The landing skids of a small quadcopter are plain tubes, and this part is the foot at each end.

What it has to do:
- fit a tube of 16 mm outside diameter and stay on by itself, yet come off by hand pull for replacement
- keep the tube's leg clamp, which has a radius of 10.6 mm about the tube's axis, off a hard floor
- carry about 30 N in a landing at 3 g
- close the tube's end against water and grass
- grip on wet or smooth ground without marking it
- stand sun and weather for years.

Twelve thousand are needed a year.

A foot that grips, cushions and holds itself on is a job for rubber. EPDM stands sun and weather well, and compression moulding suits such a thick little cup.

The bore is 15.3 mm on a 16 mm tube. This 0.7 mm of stretch holds the cap without glue, and a 0.5 mm chamfer at the mouth starts it. The tube enters 20 mm, and a 4 mm floor closes its end and takes knocks.

Outside it is a cone, 19 mm at the mouth and 24.2 mm at the closed end. The wide end touches the ground first, at a radius of about 12 mm, which holds the 10.6 mm clamp about 1.4 mm clear of a hard floor. That is little, and on rough ground or in a hard landing the clamp will touch. The narrow mouth saves rubber where nothing bears. The end's edge is rounded by 1 mm.

CAD program (CadQuery, mm):

```python
"""Skid cap."""

import cadquery as cq

SKID_D = 16
CAP_L, CAP_MOUTH_D, CAP_END_D, CAP_FLOOR, CAP_GRIP = 24, 19, 24.2, 4, 0.7

cap = (
    cq.Workplane("XZ")
    .polyline([(0, 0), (CAP_END_D / 2, 0), (CAP_MOUTH_D / 2, CAP_L), (0, CAP_L)])
    .close()
    .revolve(360, (0, 0), (0, 1))
    .faces("<Z").edges().fillet(1)
    .faces(">Z").workplane(origin=(0, 0, CAP_L))
    .hole(SKID_D - CAP_GRIP, CAP_L - CAP_FLOOR)
    .faces(">Z").edges(cq.selectors.RadiusNthSelector(0)).chamfer(0.5)
)

result = cap
```
